- Holds a bearing pair and its two collars against the shoulder of a drive screw, and must not work loose as the screw reverses.
- Screw: M10 x 1 external thread, 9 mm long, starting at the outer collar's face. Beyond it the shaft is 8 mm across and carries a coupling.
- Collar face: 10.6 to 12.5 mm across, inside its chamfers.
- Thrust: 341 N either way, at up to 4,200 rpm.
- Room: a bay 38 mm wide, with its floor at least 13 mm below the axis. Tools reach in from the open top.
- Needed: 3,000 a year. Service may take it off and refit it.

The nut carries little load but has to stay put and be reusable. I turn and tap it from free-cutting steel, then mill the flats.

It is 7 mm long, inside the 9 mm of thread. It is tightened to 2 N m, which clamps the stack with about 2 / (0.2 x 0.010) = 1,000 N, well over the thrust, so no gap opens as the screw reverses. Taking half of the nut's length as effective in shear, clamp and thrust together give (1,000 + 341) / (π x 9.4 x 3.5) = 13 MPa, so strength doesn't set the length. Spanner width and the cross hole do.

The outside is 18 mm, with two flats 16 mm apart for an open spanner from above. A radial M3 hole at mid-length takes a set screw with a brass tip, which grips the thread without bruising it. The wall is 4 mm there, so a 4 mm screw ends flush and nothing sticks out while turning. The hole is on the round side, away from the flats, so the jaws don't bear on it. A spanner from above either covers the hole or leaves it facing the bay's floor, so the spanner comes off and the shaft is turned until the hole faces up before the key goes in.

The model, in FreeCAD:

```python
"""Locknut. M10 x 1, with spanner flats and a set screw"""

import FreeCAD as App
import Part
from FreeCAD import Vector

EDGE = 0.5  # breaks of the outer edges
JOURNAL_D = 10
LOCKNUT_D, LOCKNUT_FLATS, LOCKNUT_L = 18, 16, 7

nut = Part.makeCylinder(LOCKNUT_D / 2, LOCKNUT_L)
nut = nut.makeChamfer(EDGE, [e for e in nut.Edges if isinstance(e.Curve, Part.Circle)])
nut = nut.cut(Part.makeCylinder(JOURNAL_D / 2, LOCKNUT_L))
# Turn the seams to +Y, clear of the set screw
nut = nut.rotated(Vector(0, 0, 0), Vector(0, 0, 1), 90)

flats = Part.makeBox(
    2 * LOCKNUT_D, LOCKNUT_FLATS, LOCKNUT_L, Vector(-LOCKNUT_D, -LOCKNUT_FLATS / 2, 0)
)
nut = nut.common(flats)

set_screw = Part.makeCylinder(
    3 / 2, LOCKNUT_D / 2, Vector(0, 0, LOCKNUT_L / 2), Vector(1, 0, 0)
)
nut = nut.cut(set_screw)

result = nut
Part.show(result)
```
